Glowing bands at the corners of a patrol robot show people where it is. This part is the window of one band, and must spread the light of an LED strip evenly.

The datum is the upright line where the outer faces of the two walls would meet.

- The walls are 2 mm thick and meet at 103° inside, with an outer radius of 14 mm.
- Their opening is 27 mm high. It runs 90 mm along one wall. Along the other it runs 149 mm at the lower edge and 123 mm at the upper, with a slanted end.
- A white housing lies against the inside of the walls. Its rim shows 2.5 mm inside the long edges of the opening, and 2.2 mm more at the ends.
- The strip's face is 11 mm behind the outer face of the walls.
- The outside must be flush, so that nothing catches on it.
- Sun, rain and temperature swings of 40 K.
- 120 a year of this hand.

The window must pass light without showing the single LEDs, last in the sun, and follow a corner. Opal acrylic does the first two. At 120 a year a mould isn't worth its cost, so the shape is cut flat by laser and bent hot over a form, through 77° at an outer radius of 14 mm.

It is 2 mm thick, like the walls, so it lies flush on the housing's rim. That also leaves 9 mm between strip and window, in which the light spreads.

The gap to the opening is 0.4 mm along the long edges. At both ends the piece is 2.2 mm shorter still, measured along the wall. Acrylic about 230 mm long grows some 0.6 mm over 40 K, and a hot bend never lands exactly in its place. The ends take up both. About 2 mm of the rim is left under every edge for the bond.

CAD program (CadQuery, mm):

```python
"""Corner light A. The origin is on the floor under the robot's middle, with z up; the datum line stands at x = HALF_W = 325, y = -CORNER_Y = -381.1."""

from math import cos, hypot, radians, sin, tan
import cadquery as cq

HALF_W, NOSE_X, NOSE_Y, FACET = 325, 122, 428, 13  # the rear is faceted like the front
CORNER_Y = NOSE_Y - (HALF_W - NOSE_X) * tan(radians(FACET))
CORNER_R, SHELL_T = 14, 2
LIGHT_Z0, LIGHT_Z1, LIGHT_SIDE, LIGHT_LOW, LIGHT_HIGH = 258, 285, 90, 149, 123

FACET_WALL = cq.Plane(
    origin=(HALF_W, -CORNER_Y, 0),
    xDir=(-cos(radians(FACET)), -sin(radians(FACET)), 0),
    normal=(sin(radians(FACET)), -cos(radians(FACET)), 0),
)


def make_corner_light_a():  # opal, bent hot
    grow, short = -0.4, 2.2
    low, high = LIGHT_Z0 - grow, LIGHT_Z1 + grow
    side_y = -CORNER_Y + LIGHT_SIDE + grow - short

    # the bent strip, seen from above
    outer_end = FACET_WALL.toWorldCoords((LIGHT_LOW, 0, 0))
    inner_end = FACET_WALL.toWorldCoords((LIGHT_LOW, 0, -SHELL_T))
    outer_corner = (HALF_W, -CORNER_Y)
    inner_corner = (
        HALF_W - SHELL_T,
        -CORNER_Y + SHELL_T * (1 - sin(radians(FACET))) / cos(radians(FACET)),
    )
    light = (
        cq.Workplane("XY", origin=(0, 0, low))
        .polyline([
            (outer_end.x, outer_end.y),
            outer_corner,
            (HALF_W, side_y),
            (HALF_W - SHELL_T, side_y),
            inner_corner,
            (inner_end.x, inner_end.y),
        ])
        .close()
        .extrude(high - low)
    )
    middle = (low + high) / 2
    for corner, radius in ((inner_corner, CORNER_R - SHELL_T), (outer_corner, CORNER_R)):
        light = (
            light.edges("|Z")
            .edges(cq.selectors.NearestToPointSelector((*corner, middle)))
            .fillet(radius)
        )

    # the slanted tip, cut square to the facet
    slant = (LIGHT_LOW - LIGHT_HIGH) / (LIGHT_Z1 - LIGHT_Z0)
    tip_low = LIGHT_LOW - short + grow * (slant + hypot(1, slant))
    tip_high = LIGHT_HIGH - short + grow * (hypot(1, slant) - slant)
    waste = (
        cq.Workplane(FACET_WALL)
        .polyline([
            (tip_low, -low),
            (LIGHT_LOW + 5, -low),
            (LIGHT_LOW + 5, -high),
            (tip_high, -high),
        ])
        .close()
        .extrude(5, both=True)
    )
    return light.cut(waste)


result = make_corner_light_a()
```
